- Stops a pivot pin from creeping out of its lug. The pin carries a drive rod in a robot arm.
- Datum: the pin's axis and the lug's outer face.
- Pin: 60 mm across, with a groove all round it, 50 across at its floor and 6.2 wide, starting at the lug's face.
- Lug: a flat face of 60 mm radius about the same axis, with a raised edge toward the arm.
- Two M8 threads in the lug's face, 42 from the axis and 15 to either side.
- The rod's pull and push go from the pin straight into the lugs. Only a small thrust along the pin comes here.
- The pin must draw out once this part is loosened. 800 a year.

The groove asks for a flat tongue, so this is a plain steel plate cut by laser, tumbled and zinc plated. At 6 mm thick it enters the 6.2 mm groove with 0.2 to spare. Hot-rolled sheet may run about 0.25 over its nominal thickness, though, and the zinc adds some 0.02, so a plate from thick sheet would not go in: measure the sheet before cutting, and use none over 6.1 mm.

Its straight inner edge lies 25.5 mm from the pin's axis. That clears the groove's floor by 0.5 mm and still reaches 4.5 mm behind the pin's full diameter, over a chord of about 32 mm. That is plenty for a small thrust.

The plate measures 28.5 × 54 mm. The 8 mm corner radii are needed: the outer corners then reach 57.8 mm from the axis and clear the raised edge at 60, which square ones would touch at 60.4. Two 9 mm holes take the M8 screws. The plate is slid into the groove before the pin goes in; with both screws out, pin and plate draw out together.

The part in FreeCAD (millimetres):

```python
"""Keeper plate."""

import FreeCAD as App
import Part
from FreeCAD import Vector

CRANK = 400
CLEAR = {3: 3.4, 4: 4.5, 5: 5.5, 6: 6.6, 8: 9, 10: 11, 12: 13.5, 16: 17.5, 20: 22, 24: 26}
KEEPER_SCREWS = [(42 - CRANK, 15), (42 - CRANK, -15)]
KEEPER_T = 6
KEEPER_OUTLINE = (25.5, 54, -27, 27)


def panel(u0, u1, v0, v1, thickness, radius):
    plate = Part.makeBox(u1 - u0, v1 - v0, thickness, Vector(u0, v0, 0))
    corners = [e for e in plate.Edges if abs(e.Vertexes[0].Z - e.Vertexes[-1].Z) > thickness / 2]
    return plate.makeFillet(radius, corners)


thickness = KEEPER_T

part = panel(*KEEPER_OUTLINE, thickness, 8)
holes = [Part.makeCylinder(CLEAR[8] / 2, thickness + 2, Vector(x + CRANK, z, -1)) for x, z in KEEPER_SCREWS]

result = part.cut(holes)
Part.show(result)
```
